Engine-side half of an oil-filled reduction gearbox, 3,000 a year. Datum: its joint face with the cover, and the wheel's axis.

- Wheel: 102 mm across, 24 mm wide from the face; its bolt reaches 36 mm.
- Pinion: 52 mm across, axis at x = −73. Bearings 68 × 15 (at 31 mm) and 62 × 12 (at 47.85); seal 62 × 7 (at 68).
- Engine face at 90.5 mm, with a pilot recess 41.28 mm wide and 3.5 deep. A 7.5 mm plate, bore 42, lies against it.
- The cover has M8 threads at (47, ±47) and (−88, ±45), and at (−43, ±63) and (−125, 0) for long screws coming through the plate.
- Tooth force: 0.96 kN. Gear centres must hold after reassembly.
- M16 breather on top, M16 drain below, M27 sight glass at the side.

This shape has bearing seats, bosses and a curved wall, so I die-cast it in aluminium A380 and machine only what locates or seals, with 0.8 mm of stock there.

The wall follows both gears: radius 55 mm round the wheel and 36 mm round the pinion, 4 mm thick, with an 8 mm flange at the joint. The seats for both bearings and the seal are bored from the joint side, 68 mm and, deeper in, 62 mm, so they share one axis and everything enters from there. A circlip groove keeps the larger bearing in. At least 4.5 mm of metal surrounds the bearings.

A 41.24 mm spigot, 10.5 mm long, passes the plate and enters the engine's pilot by 3 mm. Two 10 mm dowel holes, round diagonal screws, hold the gear centres.

Three full-length bosses carry the long screws' clamping straight from plate to cover. Flat pads take breather, drain and sight glass.

The part in FreeCAD (millimetres):

```python
"""Gear case. The wheel's axis is x = y = 0 and y points up; the joint face with the cover lies at z = 92, the engine beyond it."""

from math import cos, degrees, radians, sin, sqrt, tan
import FreeCAD as App
import Part
from FreeCAD import Vector

MODULE = 2
PINION_TEETH = 24
WHEEL_TEETH = 49
CENTRES = MODULE * (PINION_TEETH + WHEEL_TEETH) / 2
GEAR_X = 92
BELL_END = 134
NECK_END = 175
ADAPTOR_T = 7.5
PINION_BEARINGS = (123, 139.85)
PINION_SEAL = 160
PINION_END = 170
PINION_TRACK = 38
SHAFT = 25
PILOT_D, PILOT_IN = 41.28, 3  # the engine's pilot recess, 1 5/8 inch as in SAE J609
GEAR_LUGS, GEAR_TIES = [(47, 47), (-88, 45), (-88, -45), (47, -47)], [(-43, 63), (-125, 0), (-43, -63)]  # the ties also hold the adaptor
GEAR_PAD, GEAR_PLUG_X = 62, 116
O, X, Z = Vector(0, 0, 0), Vector(1, 0, 0), Vector(0, 0, 1)
LEAD = 30  # degrees of a lead-in for seals and bearings


def peg(at, way, d, length, draft=0):
    at = Vector(at)
    if draft:
        return Part.makeCone(d / 2, d / 2 - length * tan(radians(draft)), length, at, way)
    return Part.makeCylinder(d / 2, length, at, way)


def drill(at, way, d, depth):
    """A drilled hole with its point beyond the depth."""
    at = Vector(at)
    point = Part.makeCone(d / 2, 0, d / 2 * tan(radians(20)), at + way * depth, way)
    return peg(at, way, d, depth).fuse(point)


def drafted(lower, length, draft):
    """A solid on counterclockwise arcs, each of three points, with tangents between them; it narrows upward."""
    shrink = length * tan(radians(draft))
    upper, faces = [], []
    for points in lower:
        arc = Part.Arc(*points).toShape()
        centre, radius = arc.Curve.Center, arc.Curve.Radius
        upper.append([p + (centre - p) * (shrink / radius) + Z * length for p in points])
        side = Part.LineSegment(points[0], upper[-1][0]).toShape()
        faces.append(side.revolve(centre, Z, degrees(arc.LastParameter - arc.FirstParameter)))
    for i in range(len(lower)):
        a, b, c, d = lower[i - 1][2], lower[i][0], upper[i][0], upper[i - 1][2]
        faces.append(Part.Face(Part.makePolygon([a, b, c, d, a])))
    for level in (lower, upper):
        edges = []
        for i, points in enumerate(level):
            edges.append(Part.LineSegment(level[i - 1][2], points[0]).toShape())
            edges.append(Part.Arc(*points).toShape())
        faces.append(Part.Face(Part.Wire(edges)))
    return Part.makeSolid(Part.makeShell(faces))


def pad(x, w, h, radius, length, draft):
    corners = []
    for turn, i, j in ((0, 1, 1), (90, -1, 1), (180, -1, -1), (270, 1, -1)):
        centre = Vector(x + i * (w / 2 - radius), j * (h / 2 - radius), 0)
        angles = [radians(turn + a) for a in (0, 45, 90)]
        corners.append([centre + Vector(radius * cos(a), radius * sin(a), 0) for a in angles])
    return drafted(corners, length, draft)


def lead_mouth(d, depth):
    return d + 2 * depth * tan(radians(LEAD))


def bell_corners(grow):
    """The radii round both gears, grown from the room that they turn in, and where their tangents begin and end."""
    big, small = 55 + grow, 36 + grow
    s = (big - small) / CENTRES
    c = sqrt(1 - s * s)
    return (
        big,
        small,
        Vector(-big * s, -big * c, 0),
        Vector(-big * s, big * c, 0),
        Vector(-CENTRES - small * s, small * c, 0),
        Vector(-CENTRES - small * s, -small * c, 0),
    )


def bell(grow, length, draft):
    big, small, a, b, c, d = bell_corners(grow)
    arcs = [(a, Vector(big, 0, 0), b), (c, Vector(-CENTRES - small, 0, 0), d)]
    return drafted(arcs, length, draft).translated(Vector(0, 0, parting))


def tie_web(x, y, length):
    """From a tie's boss to the wall."""
    shrink = length * tan(radians(0.7))
    return (
        Part.makeWedge(0, 0, -3.2, -3.2 + shrink, shrink, 20, length, 3.2, 3.2 - shrink, 20 - shrink)
        .rotated(O, X, 90)
        .rotated(O, Z, -75 * y / abs(y or 1))
        .translated(Vector(x, y, parting))
    )


STOCK = 0.8  # on die-cast faces that are machined
GEAR_FLANGE, DOWEL, DOWELS = 8, 10, GEAR_LUGS[::2]  # two hollow dowels keep the gears' centres
NECK_SPIGOT = (PILOT_D - 0.04, ADAPTOR_T + PILOT_IN)  # passes the adaptor and centres the case on the engine

# The outside and the core; the shafts run along z, the pinion lies toward -x.
parting = GEAR_X - STOCK
length, neck = NECK_END + STOCK - parting, Vector(-CENTRES, 0, parting)

outside = (
    bell(8, GEAR_FLANGE + STOCK, 2)
    .fuse(bell(4, BELL_END - parting, 1.5))
    .fuse(peg(neck, Z, 80, PINION_BEARINGS[0] + 18 - parting, 1.5))
    .fuse(peg(neck, Z, 74, length, 1))
    .fuse(peg(neck + Z * length, Z, PILOT_D + 3 * STOCK, NECK_SPIGOT[1], 2))
)
for x, y in GEAR_LUGS:
    outside = outside.fuse(peg((x, y, parting), Z, 17, GEAR_FLANGE + STOCK, 2))
for x, y in GEAR_TIES:
    outside = outside.fuse(peg((x, y, parting), Z, 18, length, 0.7))
    outside = outside.fuse(tie_web(x, y, (BELL_END - parting if y else length) - 1))
for turn in (-90, 0, 90):  # pads for drain, sight glass and breather
    outside = outside.fuse(
        pad(GEAR_PAD - 6.5, 15.4, 32 if turn == 0 else 25, 2, BELL_END - parting - 1, 1)
        .rotated(O, Z, turn)
        .translated(Vector(0, 0, parting))
    )
for x, y in GEAR_TIES:
    outside = outside.cut(peg((x, y, NECK_END + STOCK), -Z, 9.8, length / 2, 0.8))

boss = Vector(-CENTRES, 0, BELL_END)
boss_length = BELL_END - PINION_BEARINGS[0] + 4.5
core = bell(0, BELL_END - 4 - parting, 1.5).cut(peg(boss, -Z, 78, boss_length, 2))
for turn in (-78, 78):
    core = core.cut(
        pad(38, 12, 6, 1, boss_length, 2)
        .rotated(O, Z, turn)
        .rotated(O, X, 180)
        .translated(boss)
    )
core = (
    core.fuse(peg(neck, Z, 68 - STOCK, PINION_BEARINGS[0] + 15 - STOCK - parting, 0.6))
    .fuse(peg((-CENTRES, 0, PINION_BEARINGS[0]), Z, 62 - STOCK, PINION_SEAL + 7 - STOCK - PINION_BEARINGS[0], 0.6))
    .fuse(peg((-CENTRES, 0, PINION_SEAL), Z, PINION_TRACK + 6, PINION_END + 1.5 - PINION_SEAL, 3))
    .fuse(peg((-CENTRES, 0, PINION_END), Z, SHAFT + 9, NECK_END + NECK_SPIGOT[1] + STOCK - PINION_END, 2))
)
for x, y in GEAR_TIES:
    core = core.fuse(peg((x, y, parting), Z, 9.8, length / 2, 0.8))

case = outside.cut(core)

# Joint face and the pinion's bores
case = (
    case.cut(Part.makeBox(210, 150, 6, Vector(-33 - 105, -75, GEAR_X - 6)))
    .cut(peg((-CENTRES, 0, GEAR_X), Z, 61.98, PINION_SEAL + 7 - GEAR_X))
    .cut(peg((-CENTRES, 0, GEAR_X), Z, 67.98, PINION_BEARINGS[0] + 15 - GEAR_X))
)
for x, y in GEAR_LUGS:
    case = case.cut(drill((x, y, GEAR_X), Z, 9, GEAR_FLANGE + 1))
for x, y in DOWELS:
    case = case.cut(peg((x, y, GEAR_X), Z, DOWEL, DOWEL / 2 + 0.5))
for z, d, depth in ((PINION_BEARINGS[0] - 4.5, 67.98, 0.5), (PINION_BEARINGS[0] + 15, 61.98, 1)):
    case = case.cut(peg((-CENTRES, 0, z), Z, lead_mouth(d, depth), depth + 1, LEAD))

# Faced pads with tapped plug holes
for turn, d in ((-90, 16), (90, 16), (0, 27)):
    at, pitch = Vector(GEAR_PAD, 0, GEAR_PLUG_X), 1.5
    face = Part.makeBox(6, 40, 46, Vector(GEAR_PAD, -20, GEAR_PLUG_X - 4 - 23))
    for tool in (face, peg(at, -X, d, 13), drill(at, -X, d - pitch, 13 + 2 * pitch)):
        case = case.cut(tool.rotated(O, Z, turn))

# The neck's joint face and the register that stands on it
spigot_d, spigot_length = NECK_SPIGOT
case = case.cut(
    Part.makeBox(300, 200, spigot_length + 5, Vector(-CENTRES - 150, -100, NECK_END)).cut(
        peg((-CENTRES, 0, NECK_END), Z, spigot_d, spigot_length + 5)
    )
).cut(peg((-CENTRES, 0, NECK_END + spigot_length), Z, spigot_d + 8, 5))

# Circlip groove
case = case.cut(peg((-CENTRES, 0, PINION_BEARINGS[0] - 2.65), Z, 71, 2.65))

result = case.removeSplitter()
Part.show(result)
```
